A radiator valve is shut by pushing this pin, which carries the closing disc at its inner end. Heights are from the outer face of the disc's brass hub, with the valve open. The hub has a 2.5 mm hole, 4.8 mm deep, for a press fit. The pin slides in a 3.0 mm guide and through two 3 x 1.5 O-rings in 5.4 mm bores, at 2.4 to 4.6 mm and 23.5 to 25.7 mm. A 0.6 mm thick retaining clip for a 2.3 mm groove has its lower face at 21.1 mm and takes 43 N of spring force outwards. The tip stands at 30 mm, is pushed with about 100 N by a plastic boss and travels 3 mm inwards. One end meets heating water at 110 °C; the life is 10,000 strokes, and 100,000 pins are needed yearly.

Two rubber seals rub on this pin, and its inner end stands in hot water, so it is 303 stainless, turned on drawn bar and then ground centreless. One plain diameter of 2.96 mm serves guide and seals alike. It leaves 0.04 mm in the guide and squeezes each ring by 19%.

The inner end is a knurled peg, 2.58 mm across and 5 mm long, pressed into the 2.5 mm hole. It is 0.2 mm longer than the hole is deep, so it bears on the hole's floor and the pin's length is set there.

The clip's groove is 2.3 mm across and 0.7 mm wide. It lies between the two seals and never reaches either during the stroke. Its core of 4.2 mm² sees 24 MPa at 100 N. The tip is flat with a 0.3 mm rounded edge, which spreads the push on the plastic boss.

The model, in CadQuery:

```python
"""Pin, tip upwards.

z = 0 is the shoulder above the peg, 0.2 mm above the hub's outer face, so the tip's 30 mm is 29.8 here.
NECK_TOP and the names in _Z count from the axis of the valve's outlet, 6 mm below the hub's outer face.
"""

import cadquery as cq

EDGE = 0.3
PLAY = 0.1
NECK_TOP = 22
STROKE, CLOSING = 2.5, 11.5  # closing dimension of M30 x 1.5 heads: neck face to pin tip as the disc meets the seat
INSERT_LENGTH = 16
GUIDE_LENGTH = 2.4
PIN_SEAL_DEPTH = 2.2
BUSH_LENGTH = 1.5
PIN_D, PEG_D, PEG_GRIP, PEG_LENGTH, PEG_HOLE = 2.96, 2.5, 0.08, 5, 4.8  # the knurled peg bears on the floor of its hole
SPRING_FITTED = 14.5
WASHER_T = 0.5
CLIP_BORE = 2.3
CLIP_T = 0.6
STOP_Z = NECK_TOP - INSERT_LENGTH
BUSH_Z = STOP_Z + GUIDE_LENGTH + PIN_SEAL_DEPTH
PIN_Z = STOP_Z + PEG_LENGTH - PEG_HOLE
SPRING_Z = BUSH_Z + BUSH_LENGTH  # a bush pressed in over the inner seal holds it against the water and seats the spring
CLIP_Z = SPRING_Z + SPRING_FITTED + WASHER_T  # clear of the top of the part that guides the pin, for the clip's applicator
TIP_Z = NECK_TOP + CLOSING + STROKE

# Contours are lists of (diameter, z)
PIN_TOP = TIP_Z - PIN_Z
PIN_GROOVE = [
    (PIN_D, CLIP_Z - PIN_Z - PLAY),
    (CLIP_BORE, CLIP_Z - PIN_Z - PLAY),
    (CLIP_BORE, CLIP_Z - PIN_Z + CLIP_T),
    (PIN_D, CLIP_Z - PIN_Z + CLIP_T),
]
PIN_PEG = [(PEG_D - 0.2, -PEG_LENGTH), (PEG_D + PEG_GRIP, 0.5 - PEG_LENGTH), (PEG_D + PEG_GRIP, 0), (PIN_D, 0)]
PIN_TIP = [(PIN_D, PIN_TOP), (0, PIN_TOP)]

pin = (
    cq.Workplane("XZ")
    .polyline([(d / 2, z) for d, z in [(0, -PEG_LENGTH)] + PIN_PEG + PIN_GROOVE + PIN_TIP])
    .close()
    .revolve(360, (0, 0, 0), (0, 1, 0))
    .edges(">Z")
    .fillet(EDGE)
)

result = pin
```
